A swivel joint in a lifting arm has a link that turns between the two cheeks of a fork. A parking brake works between the link and the upper cheek. This part stays with the fork and is pressed down on the link's friction ring.

Heights are from the cheek's inner face, downward.

- Friction ring: 64 to 88 mm in diameter, face at 3.5 mm, in a recess 89 mm across.
- The link's bearing stands up to 3.0 mm, within a 53 mm circle. It is open at the top and needs shielding from dust.
- A fixed spacer, 42 mm in diameter, surrounds the joint's pin.
- An 8.4 mm pad comes down through the cheek, 35 mm from the pin's axis, and presses on this part. A 6 mm peg stands 2.5 mm out of the pad's end. About 2 mm of its full diameter engages.
- The brake slips at 100 N m.

Yearly need: 240.

The peg alone stops this part from turning, with 100 / 0.035 = 2.9 kN. On 6 × 2 mm that is about 240 MPa, too much for mild steel, so it is 42CrMo4. It is turned, and the peg's hole is drilled and reamed afterwards.

A thickness of 3 mm leaves 0.5 mm under the cheek, so the released brake runs free. The outside is 88.6 mm: it covers the whole friction ring and stays 0.2 mm off the recess wall.

The bearing stands 0.5 mm above the ring's face. A relief underneath, 60 mm across and 1.5 mm deep, clears it by 1 mm and ends inside the ring's inner edge, so no friction area is lost. The 42.2 mm bore centres the disc on the spacer and closes the top of the bearing against dust.

CAD program (FreeCAD, mm):

```python
"""Brake disc. Its underside, on the friction ring, is z = 0; z points up, and the cheek's inner face is at z = 3.5."""

import FreeCAD as App
import Part
from FreeCAD import Vector

SLIP = 0.02
CONE_SPACER_D = 42
LEVER_X = 35
DISC_D, DISC_T, DISC_RELIEF = 88.6, 3, (60, 1.5)
PAD_PEG = (6, 2.5)

DISC_KEY = Vector(LEVER_X, 0, DISC_T)

part = Part.makeCylinder(DISC_D / 2, DISC_T)
part = part.cut(Part.makeCylinder(DISC_RELIEF[0] / 2, DISC_RELIEF[1]))
part = part.cut(Part.makeCylinder((CONE_SPACER_D + 0.2) / 2, DISC_T))
part = part.cut(Part.makeCylinder((PAD_PEG[0] + SLIP) / 2, DISC_T, DISC_KEY, Vector(0, 0, -1)))

result = part.removeSplitter()
Part.show(result)
```
